- The flooded nose of an underwater thruster. It holds the shaft's bush, the duct and a thrust ring.
- Datum: z toward the propeller from the wet face of the motor housing.
- Housing: male thread M39 x 1 from z = -4 to -12, shoulder at z = -14, 42 outside.
- Rotor inside: 35.5 in diameter up to z = 11, hub 14 up to 15.5. On its back lies a ceramic runner, 20 outside and 1.5 thick, up to z = 12.5. The rotor can lift by 0.5, until the runner meets the thrust ring.
- Thrust ring: carbon, 20 x 15 x 2.5, face at z = 13; takes 24 N.
- Bush: thread M12 x 1 from z = 16.7, flange seat at z = 32. It must be locked against turning.
- Duct: hub 24 outside, bore 18.3, from z = 22 to 32, clamped by the bush's flange. The smallest duct's lip starts at about z = 13, 26 from the axis.
- Thrust: 50 N either way.
- Sea water, rinsed after use; 200 a year.

Everything here shares one axis, so the head is turned from 45 mm acetal rod, with the skirt's thread, the ring's seat and the bush's thread cut in one chucking. Acetal cuts clean threads and doesn't corrode.

The skirt matches the housing's 42 mm. Inside, a 37.9 bore gives the rotor 1.2 mm all round. The outside then tapers to a 27 mm shoulder at z = 22, where the duct sits.

The duct slides on an 18 mm nose. That nose ends 0.2 mm short of the duct's hub, so the bush's flange clamps the duct and not the nose.

The carbon ring is pressed 1.7 deep into a seat 0.09 smaller than itself and stands 0.8 proud.

An M3 set screw locks the bush. Its hole slants back by 24°, because a key held straight out would meet the small duct's lip.

Four 3 mm holes at z = 4 let water in and out and allow rinsing.

CAD program (CadQuery, mm):

```python
"""Thruster head. The reverse pad is pressed into the seat behind its cone."""

import math
import cadquery as cq

FINE = 1  # pitch of the housing's and the bush's threads
EDGE, BREAK = 0.5, 0.3  # lead-in chamfers, outside and in small bores

BODY_D = 42
END_FLOAT = 0.5
ROTOR_BACK = 11
ROTOR_END = 15.5
REVERSE_D, REVERSE_BORE, REVERSE_RUNNER, REVERSE_PAD, REVERSE_SEAT, REVERSE_PRESS = 20, 15, 1.5, 2.5, 1.7, 0.09
REVERSE_Z = ROTOR_BACK + REVERSE_RUNNER + END_FLOAT  # face of the reverse pad
HEAD_THREAD, HEAD_THREAD_Z, HEAD_SKIRT = 39, -4, -14
HEAD_CONE = 12
HEAD_NECK = 22
HEAD_SHOULDER_D = 27
NOSE_D = 18
DUCT_HUB = 10
BUSH_Z = ROTOR_END + END_FLOAT + 0.7  # the rotor's hub never reaches it
BUSH_THREAD = 12
BUSH_LOCK_Z, BUSH_LOCK_SLANT = 20, 24  # the bush's lock screw slants back, so that a key passes the duct's lip


def section(*points):
    """Half section of a turned piece, from (diameter, z) corners."""
    return cq.Workplane("XZ").polyline([(d / 2, z) for d, z in points]).close()


def core(thread, pitch=FINE):
    """Bore before an inside thread is cut."""
    return round(thread - 1.08 * pitch, 1)


end, bore = HEAD_NECK + DUCT_HUB - 0.2, core(HEAD_THREAD)
seat, floor = REVERSE_D - REVERSE_PRESS, REVERSE_Z + REVERSE_PAD
head = section(
    (HEAD_THREAD, HEAD_SKIRT),
    (BODY_D, HEAD_SKIRT),
    (BODY_D, HEAD_CONE),
    (HEAD_SHOULDER_D, HEAD_NECK),
    (NOSE_D, HEAD_NECK),
    (NOSE_D, end - EDGE),
    (NOSE_D - 1, end),
    (BUSH_THREAD, end),
    (BUSH_THREAD, BUSH_Z),
    (REVERSE_BORE, BUSH_Z),
    (REVERSE_BORE, floor),
    (seat, floor),
    (seat, floor - REVERSE_SEAT + BREAK),
    (seat + 2 * BREAK, floor - REVERSE_SEAT),
    (bore, HEAD_CONE - 0.5),
    (bore, HEAD_THREAD_Z + 1),
    (HEAD_THREAD, HEAD_THREAD_Z + 1),
).revolve(360, (0, 0, 0), (0, 1, 0))

# the head floods and is rinsed through these
head_hole = cq.Workplane("YZ", origin=(0, 0, 4)).circle(3 / 2).extrude(BODY_D, both=True)
for angle in (45, 135):
    head = head.cut(head_hole.rotate((0, 0, 0), (0, 0, 1), angle))

slant = math.radians(BUSH_LOCK_SLANT)
bush_lock = cq.Plane(
    origin=(BUSH_THREAD / 2, 0, BUSH_LOCK_Z),
    xDir=(0, 1, 0),
    normal=(math.cos(slant), 0, -math.sin(slant)),
)
bush_lock_hole = cq.Workplane(bush_lock).workplane(offset=18).circle(3 / 2).extrude(-19.5)

result = head.cut(bush_lock_hole)
```
